We need a bracket that fixes a switch box under a bus duct; two go on each box, 200 mm apart, so 4,000 a year.

The duct is 200 mm wide over its two side rails. The rails are 30 mm deep from the duct's face, with front edges rounded to 4 mm and square back edges. The box's back must stand 4 mm off the duct's face. M6 cone-point screws with a 90 degree point wedge behind the rail edges from outside, their axes 1.8 mm beyond the edge, and draw the box home. The bracket carries these screws, one on each side, and must find its own way over the duct when a fitter lifts the box overhead.

In the worst case, a hook stick pulling on the box's handle, one screw carries 310 N away from the duct. The bracket joins the 1.5 mm steel back of the box before painting.

One U-shaped strap does both sides: its web lies between box and duct, its legs straddle the rails. Making the web 4 mm thick gives the required stand-off directly. The legs are 202 mm apart inside, 1 mm clear on each side, and their ends flare out by 5 mm to lead the box on.

The screw's 45 degree flank turns 310 N of pull into 310 N of spread, 33.8 mm from the middle of the web. On a leg 30 mm wide and 4 mm thick that is 310 × 33.8 / 80 = 131 MPa. At 3 mm it would be about 230 MPa, right at the yield of S235. Even 4 mm bends if a screw pushes over 550 N. A hex key easily gives an M6 screw 2 N·m, which at T = 0.2 × F × d pushes about 1,700 N, three times what the leg bears. So the screws are set with a torque driver to 0.4 N·m, about 330 N, which stresses the leg to about 140 MPa. A label stuck on each leg after painting, between web and screw, tells the fitter this torque and warns that more bends the leg. The fitter then locks each screw with a nut, holding the screw still with a hex key, or the nut would drive it further in. Their threads must stay free of paint.

It is laser cut and bent on a brake. The M6 holes are drilled and tapped after bending, in a jig, so that both line up. Two 3 mm holes in the web pin the hanger in place for spot welding.

The model, in CadQuery:

```python
"""Hanger, drawn upside down: z = 0 is the box's back, and the duct lies below it."""

from math import atan2, cos, sin, tan
import cadquery as cq

JIG_D = 3  # pins through these holes place what is spot welded
DUCT_W, DUCT_FACE, RAIL = 200, 4, 30  # width over the rails, distance from the box, depth of the rails
RAIL_EDGE = -DUCT_FACE - RAIL
REACH = 66
HANGER_X = DUCT_W / 2 + 1
HANGER_JIG_XS = (-60, 60)
HANGER_SCREW_Z = RAIL_EDGE - 1.8


def both_legs(leg):
    return [(-x, z) for x, z in reversed(leg)] + leg


tapped = True

t = r = DUCT_FACE  # sheet thickness and inside bend radius
flare = atan2(5, 15)  # of the feet, from the vertical

inner = [(HANGER_X, -t), (HANGER_X, 15 - REACH), (HANGER_X + 5, -REACH)]
outer = [
    (HANGER_X + t, 0),
    (HANGER_X + t, 15 - REACH + t * tan(flare / 2)),
    (HANGER_X + 5 + t * cos(flare), -REACH + t * sin(flare)),
]

hanger = (
    cq.Workplane("XZ")
    .polyline(both_legs(inner) + both_legs(outer)[::-1])
    .close()
    .extrude(30 / 2, both=True)
)

# The feet bend the other way, so their inside radius is on the outer face
bends = [(inner[0], r), (outer[0], r + t), (inner[1], r + t), (outer[1], r)]
for (x, z), radius in bends:
    for side in (-1, 1):
        corner = cq.selectors.NearestToPointSelector((side * x, 0, z))
        hanger = hanger.edges("|Y").edges(corner).fillet(radius)

if tapped:
    hanger = hanger.cut(
        cq.Workplane("YZ")
        .center(0, HANGER_SCREW_Z)
        .circle(6 / 2)  # M6; its screw is set to 0.4 N·m, as more can bend the leg
        .extrude(DUCT_W, both=True)
    )

hanger = (
    hanger.faces(">Z")
    .workplane(origin=(0, 0, 0))
    .pushPoints([(x, 0) for x in HANGER_JIG_XS])
    .hole(JIG_D)
)

result = hanger
```
